Closes the opening under a small quadcopter's belly, carries its downward camera and lets cooling air in.
- Datum: centre of the opening, on the belly's outer face; x left, y aft, z up, in mm.
- The opening is 18 x 24 (along y). The belly is flat from 25 ahead to 15 behind, and 15.3 to each side, where it rounds up at radius 5.5.
- The hull has bosses for 1.7 screws, 6 long with 3.2 x 1.4 heads, at x = ±13.5, y = 0.
- Camera board: 16 x 11 x 1, with two 1.6 holes 11.6 apart, centred at y = -4. Its lens, 4.8 across, reaches 4.6 below the board; a socket stands 2.9 above it. Two 1.4 tapping screws, 4 long, hold it.
- Clear height inside the hull, over the camera board: 9.
- Load: a 0.8 g camera, and grass on landing.
- 60,000 a year.

I make this a shallow ABS tray, moulded with its parting at the rim. It is 2.6 mm deep with a 1.0 mm floor, and its sides slope by 6°. The rim is 34 mm wide, so each side stands 1.7 mm past the belly's flat, over a gap that opens to 0.3 mm. That is far narrower than the air slots, and the screws still clamp on the flat.

The depth follows from the screws: 1.2 mm of plastic under each head plus the 1.4 mm head, so the heads end flush with the floor. Each well is joined to the side wall.

Two bosses hold the camera board 2.6 mm above the belly face. The lens then ends 0.6 mm inside the outer surface, in a 5.2 mm hole, where the floor protects it from the ground. With its socket the board reaches 6.5 mm up, inside the 9 mm available.

Seven slots of 1.3 x 7 mm behind the lens give about 60 mm² for air. Two ribs stand 1 mm up into the hull's opening with 0.2 mm of play at each end, which places the cover along the body before the screws go in.

The part in build123d (millimetres):

```python
"""Belly cover. Vented tray under the belly, which carries the flow camera.
The origin is the aircraft's; the brief's datum lies at (0, -28, 28)."""

import math
from build123d import *

THIN = 1.0
RIB = 1.0
PIN_DRAFT = 0.6
BIG_HOLE = 1.9
BIG_WELL = 3.7
SMALL_PILOT = 1.1
SMALL_BOSS = 3.1
SEAT = 1.2
BELLY_Z = 28
BELLY_WINDOW, BELLY_COVER, BELLY_Y, BELLY_DEPTH, BELLY_SCREW_X = (18, 24), (33.4, 28), -28, 2.6, 13.5
FLOW_Y = -32
FLOW_Z = 30.6
FLOW_SCREW_X = 5.8
CUT = Mode.SUBTRACT


def tan(angle):
    return math.tan(math.radians(angle))


def peg(root, tip, d, draft=PIN_DRAFT):
    """A boss or core pin: d across at its tip, thicker toward its root."""
    way = Vector(tip) - Vector(root)
    if not draft:
        return Solid.make_cylinder(d / 2, way.length, Plane(root, z_dir=way))
    return Solid.make_cone(d / 2 + way.length * tan(draft), d / 2, way.length, Plane(root, z_dir=way))


def bore(start, end, d):
    return peg(start, end, d, 0)


def pad(x, y, wide, long, root, tip, corner=0.0, draft=PIN_DRAFT, on=Plane.XY):
    """A rib or pocket: wide x long at its tip, larger toward its root."""
    grow = abs(tip - root) * tan(draft)
    with BuildPart() as part:
        for level, more in ((root, grow), (tip, 0)):
            with BuildSketch(on.offset(level)), Locations((x, y)):
                if corner:
                    RectangleRounded(wide + 2 * more, long + 2 * more, corner + more)
                else:
                    Rectangle(wide + 2 * more, long + 2 * more)
        loft(ruled=True)
    return part.solid()


floor = BELLY_Z - BELLY_DEPTH
with BuildPart() as part:
    add(pad(0, BELLY_Y, *BELLY_COVER, BELLY_Z, floor, 3, 6))
    add(pad(0, BELLY_Y, BELLY_COVER[0] - 2 * THIN + 0.2, BELLY_COVER[1] - 2 * THIN + 0.2, BELLY_Z + 1, floor + THIN, 2.1, 6), mode=CUT)
    for side in (1, -1):
        x = side * BELLY_SCREW_X
        add([peg((x, BELLY_Y, floor + 0.5), (x, BELLY_Y, BELLY_Z), BIG_WELL + 2), pad(x + side * 1.3, BELLY_Y, 2.6, BIG_WELL + 2, floor + 0.5, BELLY_Z)])
        add([bore((x, BELLY_Y, floor), (x, BELLY_Y, BELLY_Z - SEAT), BIG_WELL), bore((x, BELLY_Y, floor), (x, BELLY_Y, BELLY_Z), BIG_HOLE)], mode=CUT)
        x = side * FLOW_SCREW_X
        add(peg((x, FLOW_Y, floor + 0.5), (x, FLOW_Y, FLOW_Z), SMALL_BOSS))
        add(bore((x, FLOW_Y, FLOW_Z), (x, FLOW_Y, floor + THIN), SMALL_PILOT), mode=CUT)
        add(pad(0, BELLY_Y + side * (BELLY_WINDOW[1] / 2 - 0.7), 12, RIB, floor + 0.5, BELLY_Z + 1))
    with BuildSketch(Plane.XY.offset(floor)):
        with Locations((0, FLOW_Y)):
            Circle(2.6)
        with Locations((0, BELLY_Y + 5.5)), GridLocations(2.8, 0, 7, 1):
            SlotOverall(7, 1.3, rotation=90)
    extrude(amount=THIN, mode=CUT)

result = part.part
```
